- The lower half of a mast on a driverless truck. The mast carries a navigation laser, a camera and a lamp at its top, and a screen halfway up.
- Datum: the mast's axis, heights above the floor; the screen faces -x.
- Foot: a plate with its top at 745 and a Ø42 cable hole. The mast is welded to it.
- Joint: a sleeve, bore Ø54.2, stands from 1,246 to 1,478. The upper half of the mast enters it from above and begins at 1,360. Two M5 screws at 1,272, along +y and -y, hold the sleeve, which is also welded to the lower half round its lower end.
- Cables: three of Ø5 run right through. One of Ø6 leaves toward the screen at 1,230, through a lined Ø22 opening.
- Load: a person pulling with 300 N at 1,885. The laser must stay steady, so the mast should give less than 5 mm there.
- 400 a year.

Stiffness and cable room both call for a tube. I take S235 steel, Ø55 with a 5 mm wall. The pull bends it at the foot with 300 N x 1.14 m = 342 N m, or 342,000 / 9,014 = 38 MPa. A mast of this section all the way up would give 2.8 mm at the top. The Ø45 bore takes the four cables easily.

The tube is sawn to 615 mm. Its upper 114 mm is turned to Ø54, which fits the sleeve with 0.2 mm of play and leaves a shoulder at 1,246 for the sleeve to stand on. This length stays bare of paint, as a coat would use up the play. The end has a 1 mm chamfer.

The wall there is still 4.5 mm, enough for the two M5 threads. The Ø22 cable opening ends 5 mm below the shoulder. The stress beside it is about 34 MPa before the hole's own notch effect.

CAD program (build123d, mm):

```python
"""Lower pole."""

import math
from build123d import *

X, Y, Z = (1, 0, 0), (0, 1, 0), (0, 0, 1)
NX = (-1, 0, 0)
NY = (0, -1, 0)
CROWN_Z = 715
CROWN_T = 20
CROWN_TOP = CROWN_Z + CROWN_T
POLE_D = 55
POLE_JOINT = 1360
POLE_WALL = 5
FOOT_T = 10
POLE_Z = CROWN_TOP + FOOT_T
SLEEVE_Z = (1246, 1478)
SLEEVE_LOW_SCREW_Z = 1272
POLE_FIT = 54
POLE_PORT_Z, POLE_PORT_D = (1230, 1856), 22


def at(x=0, y=0, z=0, up=Z, turn=0):
    """A place whose z axis points along up; on an upright face its y axis points to the sky."""
    across = X if abs(up[2]) == 1 else Vector(Z).cross(Vector(up))
    return Location(Plane((x, y, z), across, up)) * Rot(0, 0, turn)


def outline(*points, mode=Mode.ADD):
    """Sketches an outline through (x, y) or (x, y, radius) corners."""
    with BuildSketch(mode=Mode.PRIVATE) as face:
        Polygon(*(p[:2] for p in points), align=None)
        for x, y, r in (p for p in points if len(p) == 3):
            fillet(face.vertices().sort_by_distance((x, y, 0))[0], r)
    add(face.sketch, mode=mode)


def boss(d, start, way, length, mode=Mode.ADD):
    with Locations(at(*start, way)):
        Cylinder(d / 2, length, align=(Align.CENTER, Align.CENTER, Align.MIN), mode=mode)


def drill(d, start, way, depth):
    boss(d, start, way, depth, Mode.SUBTRACT)


def turned(*profile, place=Location(), mode=Mode.ADD):
    """Revolves the corners (r, z) or (r, z, radius) about the z axis of place."""
    with BuildSketch(Plane.XZ, mode=Mode.PRIVATE) as section:
        outline(*profile)
    add(place * revolve(section.sketch, Axis.Z, mode=Mode.PRIVATE), mode=mode)


def pole_length(end, shoulder):
    """A length of pole from end to the joint; from shoulder on it is turned to fit the sleeve."""
    r, fit, bore, lead = POLE_D / 2, POLE_FIT / 2, POLE_D / 2 - POLE_WALL, math.copysign(1, end - POLE_JOINT)
    turned((bore, end), (r, end), (r, shoulder), (fit, shoulder), (fit, POLE_JOINT + lead), (fit - 1, POLE_JOINT), (bore, POLE_JOINT))


with BuildPart() as part:
    pole_length(POLE_Z, SLEEVE_Z[0])
    drill(POLE_PORT_D, (0, 0, POLE_PORT_Z[0]), NX, POLE_D)
    for way in (Y, NY):
        drill(5, (0, 0, SLEEVE_LOW_SCREW_Z), way, POLE_D)

result = part.part
```
